A servo motor's rear cover closes on a flat rubber gasket. Tightened without a limit, the four cover screws would crush it. This part sits round each screw and fixes how far the gasket is squeezed.

- Gasket: NBR, 2 mm thick, to be squeezed by 10 to 20%.
- Gasket hole round each screw: 5.5 mm.
- Screw: M3, tightened to about 1 kN.
- Faces above and below: die-cast aluminium. The cover's screw hole is 4.2 mm wide at this face, the housing's thread is M3.
- Indoor air, up to 105 °C.
- 40,000 a year.

The length does the work. At 1.7 mm the 2 mm gasket is squeezed by 0.3 mm, or 15%, the middle of the range.

The outside is 5.5 mm, so the stop fills the gasket's hole and holds the rubber in place round the screw. The bore is 3.2 mm, which passes an M3 screw with 0.2 mm to spare.

The cover's hole is wider than that bore, so the smallest contact is the ring from 4.2 to 5.5 mm, about 10 mm². At 1 kN that is 100 MPa, which die-cast aluminium bears without denting.

A plain ring like this is drilled and parted off from bar. Stainless 303 cuts freely and needs no plating, which would add to the one length that matters.

The model, in build123d:

```python
"""Gasket stop."""

from build123d import *

GASKET_GAP = 1.7
GASKET_STOP_D = 5.5
SPACER_BORE = 3.2


def section(*points):
    """A half section through (r, z) points, to revolve about z."""
    with BuildSketch(Plane.XZ) as sketch:
        with BuildLine():
            Polyline(*points, close=True)
        make_face()
    return sketch.sketch


def ring_section(bore, outside, length, inner=0.0, outer=0.0):
    """The half section of a ring, with chamfers at the bore and at the rim."""
    a, b = bore / 2, outside / 2
    corners = [(a, inner), (a + inner, 0), (b - outer, 0), (b, outer), (b, length - outer), (b - outer, length), (a + inner, length), (a, length - inner)]
    return section(*dict.fromkeys(corners))


bore = SPACER_BORE
outside = GASKET_STOP_D
length = GASKET_GAP
inner = 0.0
outer = 0.0

with BuildPart() as piece:
    revolve(ring_section(bore, outside, length, inner, outer), Axis.Z)

result = piece.part
```
